Lower front panel of an outdoor patrol robot; it keeps stones and tyre spray out and holds sensors. Coordinates in mm from the ground under the robot's middle: x across, front is −y, z up.

- Tub: sides at x ±178, their front edges at y −283 down to z 138, then sloping to the floor's front edge at y −222, z 75 (underside).
- M4 threads in the floor at x 0/±140, y −201; in the sides at y −275/−261, z 150, shared with a sensor bracket outside.
- The cover above has its face at y −292 and its lip's underside at z 172. Its M4 nuts, at x 0/±125, y −280, are screwed from below with this panel fitted.
- Two M18 probes look forward at x ±67, z 153.
- Stay behind y −300 and inside the tyres at x ±200; keep 50 above ground.
- Rain that enters must leave. 150 a year.

One sheet of 1.5 mm DC01 steel, laser cut, folded along five lines and powder coated, makes the whole panel. At this thickness steel is three times as stiff as aluminium.

The upright face is only 37 mm high, enough for the two probes. Below it the chin slopes back at 43° to the floor, so the robot meets a stone with a ramp. A 22 mm lip at the top lies under the cover's lip, and a 34 mm flange is screwed under the floor.

The ears lie outside the tub's sides and lap them by 31 mm at the top, against spray from the tyres. The corner sensors' screws pass through them.

The cover's three screws sit above the slope, so the chin has an 18 × 10 mm slot below each for head and key. Water runs down inside the chin and leaves at the floor's corners, where the flange stops short.

CAD program (CadQuery, mm):

```python
"""Nose. Its ears lap the tub's sides against spray from the tyres; rain that gets behind it runs down the chin and leaves at the floor's corners."""

import math
import cadquery as cq

TUB_T = 4
SKIN_T = 1.5
TUB_X = 178
FLOOR_Z = 75
WALL_X = TUB_X - TUB_T
FACE_Y = -292
FACE_LOW = 172
CHIN_Z, CHIN_Y, LIP_W = 135, -226, 22
EAR_Y, EAR_LAP = -252, 18
PROBE_X = 67
PROBE_Z = 153
CORNER_Y = -268
CORNER_Z = 150
SILL_SCREWS = [(x, -280) for x in (-125, 0, 125)]
CHIN_SCREWS = [(x, -201) for x in (-140, 0, 140)]
CORNER_SCREWS = (-7, 7)
CLEAR = {3: 3.4, 4: 4.5, 5: 5.5, 6: 6.6, 8: 9}

half, under = TUB_X + SKIN_T, FLOOR_Z - SKIN_T
bend = 2 * SKIN_T  # outer radius; the inner one is SKIN_T
seam = SKIN_T + 0.1  # the ears stop just short of the chin

lean = math.atan2(CHIN_Y - FACE_Y, CHIN_Z - under)  # chin from the vertical
run = math.hypot(CHIN_Y - FACE_Y, CHIN_Z - under)
upper, lower = math.tan(lean / 2), math.tan((math.pi / 2 - lean) / 2)
chin_start, chin_end = bend * upper, run - bend * lower  # the flat between the chin's bends
chin = cq.Plane(origin=(0, FACE_Y, CHIN_Z), xDir=(1, 0, 0), normal=(0, CHIN_Z - under, CHIN_Y - FACE_Y))

# lip, face, chin and floor lip as one folded strip
outer = [(FACE_Y, FACE_LOW), (FACE_Y, CHIN_Z), (CHIN_Y, under)]
inner = [
    (FACE_Y + SKIN_T, FACE_LOW - SKIN_T),
    (FACE_Y + SKIN_T, CHIN_Z + SKIN_T * upper),
    (CHIN_Y + SKIN_T * lower, FLOOR_Z),
]
section = [
    (FACE_Y + LIP_W, FACE_LOW),
    *outer,
    (CHIN_Y + 34, under),
    (CHIN_Y + 34, FLOOR_Z),
    *reversed(inner),
    (FACE_Y + LIP_W, FACE_LOW - SKIN_T),
]
nose = cq.Workplane("YZ").polyline(section).close().extrude(half - bend, both=True)
for corners, radius in ((inner, SKIN_T), (outer, bend)):
    for y, z in corners:
        nose = nose.edges(cq.selectors.NearestToPointSelector((0, y, z))).fillet(radius)

# both lips are narrower than the face
nose = nose.cut(
    cq.Workplane("XY", origin=(0, 0, FACE_LOW - bend))
    .pushPoints([(s * (WALL_X - 2 + 10), FACE_Y) for s in (1, -1)])
    .rect(20, 100)
    .extrude(10)
)
nose = nose.cut(
    cq.Workplane(chin)
    .workplane(offset=-5)
    .pushPoints([(s * (TUB_X - 8 + 10), chin_end + 20) for s in (1, -1)])
    .rect(20, 40)
    .extrude(40)
)

# the chin reaches out to the ears
nose = nose.union(
    cq.Workplane(chin)
    .center(0, (chin_start + chin_end) / 2)
    .rect(2 * (half - seam), chin_end - chin_start)
    .extrude(SKIN_T)
)

# ears, each bent back from the face
ear = [
    (FACE_Y + bend, CHIN_Z + (seam - bend * math.cos(lean)) / math.sin(lean)),
    (FACE_Y + bend, FACE_LOW - 1),
    (EAR_Y, FACE_LOW - 1),
    (EAR_Y, CHIN_Z - EAR_LAP),
    (CHIN_Y + EAR_LAP, under + 3),
    (CHIN_Y + EAR_LAP, under),
    (CHIN_Y + seam / math.cos(lean), under),
]
bend_x, bend_y, diagonal = half - bend, FACE_Y + bend, math.sqrt(0.5)
ear_bend = (
    cq.Workplane("XY", origin=(0, 0, CHIN_Z + chin_start))
    .moveTo(bend_x, FACE_Y)
    .threePointArc((bend_x + bend * diagonal, bend_y - bend * diagonal), (half, bend_y))
    .lineTo(half - SKIN_T, bend_y)
    .threePointArc((bend_x + SKIN_T * diagonal, bend_y - SKIN_T * diagonal), (bend_x, FACE_Y + SKIN_T))
    .close()
    .extrude(FACE_LOW - bend - CHIN_Z - chin_start)
)
side = cq.Workplane("YZ", origin=(half, 0, 0)).polyline(ear).close().extrude(-SKIN_T).union(ear_bend)
nose = nose.union(side).union(side.mirror("YZ"))

nose = nose.cut(
    cq.Workplane("XY", origin=(0, 0, FACE_LOW)).pushPoints(SILL_SCREWS).circle(CLEAR[4] / 2).extrude(-SKIN_T)
)
# the cover's screws go up through these
nose = nose.cut(
    cq.Workplane(chin)
    .pushPoints([(x, (y - FACE_Y) / math.sin(lean)) for x, y in SILL_SCREWS])
    .slot2D(18, 10, 90)
    .extrude(SKIN_T)
)
nose = nose.cut(
    cq.Workplane("XY", origin=(0, 0, under)).pushPoints(CHIN_SCREWS).circle(CLEAR[4] / 2).extrude(SKIN_T)
)
nose = nose.cut(
    cq.Workplane("XZ", origin=(0, FACE_Y, 0))
    .pushPoints([(s * PROBE_X, PROBE_Z) for s in (1, -1)])
    .circle(18.3 / 2)
    .extrude(-SKIN_T)
)
nose = nose.cut(
    cq.Workplane("YZ")
    .pushPoints([(CORNER_Y + y, CORNER_Z) for y in CORNER_SCREWS])
    .circle(CLEAR[4] / 2)
    .extrude(half + 1, both=True)
)

result = nose
```
